Three jaws grip a roll's core from inside. This part slides along the mandrel and pushes them outward.

Datum: the jaws' middle; z toward the pulling cylinder.
- It slides in a 40 mm bore that reaches 150 mm each way.
- Three jaws at 120°, 12 mm thick. Each has two feet 12 mm long, ending at z = −41 and z = 59, which rest 12 mm from the axis when retracted. The feet are cut to match this part's slope.
- A drawbar with an M12 thread, 24 mm deep, meets it at z = 100.
- Stroke 25 mm toward +z, pulled with 1.5 kN, 1.7 kN at most.
- Each jaw must move out at least 4.8 mm, evenly at both feet.
- Greased; 12 a year.

Two equal cones, 100 mm apart, lift both feet of each jaw together, so the jaws stay parallel to the core.

The slope is 12°. Over 25 mm it lifts the jaws by 25 × tan 12° = 5.3 mm, and before friction it multiplies the pull 4.7 times. Each cone rises from a 12 mm radius to the 19.95 mm body over 37.4 mm. That covers the stroke plus the foot, 25 + 12 = 37 mm, so the feet never run off the cone.

Between and beyond the cones, full-diameter lands guide the part in the bore with 0.1 mm of play.

The jaws' feet slide on small areas, so the material is quenched and tempered 42CrMo4. It is slender, 230 mm long with 24 mm necks, and is turned between collet and tailstock. An M12 stub screws into the drawbar. Its 9.4 mm undercut sees 1,700 / 69 = 25 MPa.

CAD program (FreeCAD, mm):

```python
"""Wedge."""

from math import radians, tan

import FreeCAD as App
import Part
from FreeCAD import Vector

WEDGE_D = 40
WEDGE_ANGLE = 12
WEDGE_NECK = 12
CONES = (-41, 59)
WEDGE_ENDS = (-110, 100)


def half_section(*points):
    """The outline of a turned piece from (radius, z) or (radius, z, chamfer)."""
    outline = []
    for before, point, after in zip(points[-1:] + points[:-1], points, points[1:] + points[:1]):
        corner = Vector(point[0], 0, point[1])
        if len(point) > 2:
            for other in (before, after):
                direction = (Vector(other[0], 0, other[1]) - corner).normalize()
                outline.append(corner + direction * point[2])
        else:
            outline.append(corner)
    return Part.Face(Part.makePolygon(outline + outline[:1]))


WEDGE_STUB, WEDGE_SLOPE = 20, 14
CONE_L = (WEDGE_D / 2 - 0.05 - WEDGE_NECK) / tan(radians(WEDGE_ANGLE))

r, (front, rear) = WEDGE_D / 2 - 0.05, WEDGE_ENDS
cones = [p for z in CONES for p in ((r, z - CONE_L), (WEDGE_NECK, z), (WEDGE_NECK, z + 10), (r, z + 10 + WEDGE_SLOPE))]
section = half_section(
    (0, front), (r, front, 3),
    *cones,
    (r, rear, 1), (4.7, rear), (4.7, rear + 4), (6, rear + 4),
    (6, rear + WEDGE_STUB, 1.2), (0, rear + WEDGE_STUB),
)
wedge = section.revolve(Vector(0, 0, 0), Vector(0, 0, 1), 360)

result = wedge
Part.show(result)
```
